This is the output member of a micro servo: it takes torque from the last pinion, turns the horn and drives the position sensor. z = 0 is the underside of its toothed wheel.

- Pinion: 9 teeth, module 0.3, 20 degrees, shift +0.5, centre distance 5.7, ratio 29 : 9, teeth from z -0.25 to 2.5.
- Upper bearing 5 x 8 x 2, underside z 3.8, with a 0.1 shim below. Lower bearing 1.5 x 6 x 2.5, top z -3.9.
- Loose sleeve on the lower bearing, top z -2.65, its 1.515 bore countersunk at 90 degrees to 1.8, takes the push.
- Another gear spins on it, z -2.6 to -0.05, finished bore about 1.83, countersunk 0.2 at its upper end.
- Sensor rotor: plastic D hole 1.4 mm, flat 0.4 from the axis, z -10.2 to -7.2; no backlash.
- Horn: 21-tooth socket, 4.8 across, held by an M2 screw, z 7.0 to 9.8.
- Housing stops above z 2.6, from 3.7 mm radius; room to 4.8.
- 0.303 N m; 28 N sideways at z 10.7.
- 30,000 a year.

One piece from horn to sensor leaves no joint to work loose. A 21-tooth spline on 4.8 mm is finer than module 0.3, our finest hob, and a stop lug stands right above the gear teeth. Both rule out hobbing, so the part is metal injection moulded in stainless 420, then tapped, hardened and ground on its journals.

The wheel has 29 teeth, 2.4 wide. The 4.8 spline passes through the 5 mm bearing. The lug reaches 4.7 mm, to meet the stops inside the 4.8 of room.

The stem is 1.8 where the other gear runs. The lower bearing's worst load, about 43 N at 5.15 mm from the wheel, bends it by 43 x 5.15 / 0.573 = 390 MPa. A cone then steps it down to the 1.495 journal and stands on the sleeve. The last 3 mm are ground to 1.445 and flatted, 0.045 tight in the sensor's rotor, so the feedback has no play.

The part in build123d (millimetres):

```python
"""Output gear. Spline, stop lug, wheel and the stem with the potentiometer's flat, in one piece. It is metal injection moulded, since our finest hob is too coarse for the spline"""

import math
from build123d import *

BOTTOM_H, MIDDLE_H, TOP_H = 3.2, 14.8, 8.0
JOINT_Z = BOTTOM_H + MIDDLE_H                       # seam between middle case and top cover
LEAD_IN = 0.2
PLAY = 0.05                                         # between machined faces
MODULE = 0.3
FIRST_TEETH = 8
SECOND_TEETH = 10
FINAL_TEETH = 9
PAIR_TEETH = 38
SECOND_WHEEL_TEETH, THIRD_WHEEL_TEETH, OUTPUT_TEETH = (PAIR_TEETH - teeth for teeth in (FIRST_TEETH, SECOND_TEETH, FINAL_TEETH))
SHIFT = 0.5                                         # pinions plus, wheels minus
BACKLASH, OUTPUT_BACKLASH = 0.006, 0.01             # off each gear's teeth; the play in the bores gives the meshes the rest of their room
TOPPING = 0.05                                      # taken off the pinions' tips, to leave a land
STEM_D = 1.8
PUSH_FIT = 0.005
SECOND_FACE = 0.9
OUTPUT_FACE = 2.4
SECOND_PINION_FACE = 1.55
PROUD = 0.1                                         # a pinion's spigot and its plain collar are the gear's thrust faces
DECK_H = 13.5
DECK_Z = BOTTOM_H + DECK_H
UPPER_BEARING, LOWER_BEARING = (5.0, 8.0, 2.0), (1.5, 6.0, 2.5)     # MR85, which passes over the spline, and 601X: bore, outside, width
POT_BORE, POT_FLAT = 1.4, 0.4                       # D hole of its rotor, and the flat's distance from the axis
SHIM = (5.0, 7.0, 0.1)                              # none, one or two set the output's end play to 0.1 or less
SLEEVE_H = 1.25
SECOND_Z = DECK_Z + SLEEVE_H + PLAY
OUTPUT_Z = SECOND_Z + PROUD + SECOND_FACE + SECOND_PINION_FACE + PLAY
BOSS_H = 1.3
BOSS_LIP = 0.8
RING_RELIEF = (7.2, 0.1)                            # keeps the boss's lip off the bearing's inner ring
BEARING_Z = JOINT_Z + TOP_H + BOSS_H - BOSS_LIP - RING_RELIEF[1] - UPPER_BEARING[2]
SPLINE_TEETH, SPLINE_D, SPLINE_ROOT, SPLINE_LAND, SPLINE_L = 21, 4.8, 4.25, 0.12, 4.0
SPLINE_TOP = BEARING_Z + UPPER_BEARING[2] + SPLINE_L
HORN_THREAD, TAP_DRILL, TAP_DEPTH, TAP_DRILL_DEPTH = 2.0, 1.6, 4.9, 5.6
HUB_D, HUB_H = 6.0, BEARING_Z - PLAY - SHIM[2] - OUTPUT_Z
STOP_LUG_W, STOP_LUG_R = 1.6, 4.7
STEM_L, STEM_BLEND, STEM_TIP = 10.0, 0.2, (0.7, 0.5)                # the point leads it into gear, bearing and potentiometer
JOURNAL_D, SHOULDER_L = LOWER_BEARING[0] - PUSH_FIT, OUTPUT_Z - DECK_Z - SLEEVE_H
SENSOR_PRESS, SENSOR_FLAT_L = 0.045, 3.0            # the stem's flatted end is tight all round in the rotor: no backlash in the feedback
SENSOR_D, SENSOR_FLAT = POT_BORE + SENSOR_PRESS, POT_FLAT + SENSOR_PRESS / 2
UP = (Align.CENTER, Align.CENTER, Align.MIN)
DOWN = (Align.CENTER, Align.CENTER, Align.MAX)


def level(z):
    return Plane.XY.offset(z)


def polar(r, degrees):
    return r * math.cos(math.radians(degrees)), r * math.sin(math.radians(degrees))


def tip_diameter(teeth, shift):
    return MODULE * (teeth + 2 + 2 * shift) - 2 * TOPPING * (shift > 0)


def root_diameter(teeth, shift):
    return MODULE * (teeth - 2.5 + 2 * shift)


def tooth_form(teeth, shift, backlash=BACKLASH):
    """Outline of 20 degree involute teeth with round roots, one of them on +X."""
    pressure, pitch, step = math.radians(20), MODULE * teeth / 2, 360 / teeth
    base, tip, root = pitch * math.cos(pressure), tip_diameter(teeth, shift) / 2, root_diameter(teeth, shift) / 2
    thickness = MODULE * (math.pi / 2 + 2 * shift * math.tan(pressure)) - backlash
    involute = lambda a: math.tan(a) - a
    half = lambda r: math.degrees(thickness / (2 * pitch) + involute(pressure) - involute(math.acos(min(base / r, 1))))
    flank = [base + (tip - base) * (k / 4) ** 2 for k in range(5)]
    with BuildSketch() as form:
        with BuildLine():
            for at in (k * step for k in range(teeth)):
                for side in (-1, 1):
                    ThreePointArc(*(polar(r, at + side * half(r)) for r in flank[:3]))
                    ThreePointArc(*(polar(r, at + side * half(r)) for r in flank[2:]))
                ThreePointArc(polar(tip, at - half(tip)), polar(tip, at), polar(tip, at + half(tip)))
                ThreePointArc(polar(base, at + half(base)), polar(root, at + step / 2), polar(base, at + step - half(base)))
        make_face()
    return form.sketch


def corner_cut(d, z, size):
    """Section of a turned chamfer on the upper end of teeth or splines."""
    with BuildSketch(Plane.XZ) as section:
        Polygon((d / 2 - size, z), (d / 2 + size, z - 2 * size), (d / 2 + size, z), align=None)
    return section.sketch


def spline_outline(press=0.0):
    """Corners of the straight-flanked output spline."""
    step, tip, root = 360 / SPLINE_TEETH, SPLINE_D / 2 - press, SPLINE_ROOT / 2 - press
    land = math.degrees(SPLINE_LAND / SPLINE_D)
    return [polar(r, k * step + a) for k in range(SPLINE_TEETH) for r, a in ((tip, -land), (tip, land), (root, step / 2 - land), (root, step / 2 + land))]


def rims(part, d, z=None):
    """The circular edges of one diameter, all or at one height."""
    return [e for e in part.edges().filter_by(GeomType.CIRCLE) if abs(2 * e.radius - d) < 0.002 and (z is None or abs(e.arc_center.Z - z) < 0.002)]


def output_head(journal):
    """The output gear from its wheel upward, without its tapped hole."""
    top = SPLINE_TOP - OUTPUT_Z
    with BuildPart() as gear:
        extrude(tooth_form(OUTPUT_TEETH, -SHIFT, OUTPUT_BACKLASH), amount=OUTPUT_FACE)
        with BuildSketch(level(OUTPUT_FACE)):
            Rectangle(STOP_LUG_R, STOP_LUG_W, align=(Align.MAX, Align.CENTER))
            Circle(STOP_LUG_R, mode=Mode.INTERSECT)
            Circle(HUB_D / 2)
        extrude(amount=HUB_H - OUTPUT_FACE)
        Cylinder(journal / 2, top - SPLINE_L, align=UP)
        chamfer(rims(gear, journal, top - SPLINE_L), PLAY)
        with BuildSketch(level(top)):
            Polygon(*spline_outline(), align=None)
        extrude(amount=-SPLINE_L)
        revolve(corner_cut(SPLINE_D, top, LEAD_IN), Axis.Z, mode=Mode.SUBTRACT)
    return gear.part


def stem_profile():
    """Radius and height along the stem: its point, the potentiometer's seat, the lower journal, the cone that stands on the sleeve, the second gear's axle."""
    step, cone = SENSOR_FLAT_L - STEM_L, (STEM_D - JOURNAL_D) / 2
    return [(STEM_TIP[0] / 2, -STEM_L), (SENSOR_D / 2, STEM_TIP[1] - STEM_L), (SENSOR_D / 2, step), (JOURNAL_D / 2, step + LEAD_IN),
            (JOURNAL_D / 2, -SHOULDER_L - cone), (STEM_D / 2, -SHOULDER_L), (STEM_D / 2, 0)]


with BuildPart() as gear:
    add(output_head(UPPER_BEARING[0] - PUSH_FIT))
    with BuildSketch(Plane.XZ):
        Polygon((0, 0), (0, -STEM_L), *stem_profile(), align=None)
    revolve(axis=Axis.Z)
    fillet(rims(gear, STEM_D, 0), STEM_BLEND)
    with Locations((0, SENSOR_FLAT, -STEM_L)):
        Box(JOURNAL_D, JOURNAL_D, SENSOR_FLAT_L, align=(Align.CENTER, Align.MIN, Align.MIN), mode=Mode.SUBTRACT)
    with Locations((0, 0, SPLINE_TOP - OUTPUT_Z)):
        CounterSinkHole(HORN_THREAD / 2, HORN_THREAD / 2 + LEAD_IN, TAP_DEPTH, 90)
        Cylinder(TAP_DRILL / 2, TAP_DRILL_DEPTH, align=DOWN, mode=Mode.SUBTRACT)

result = gear.part
```
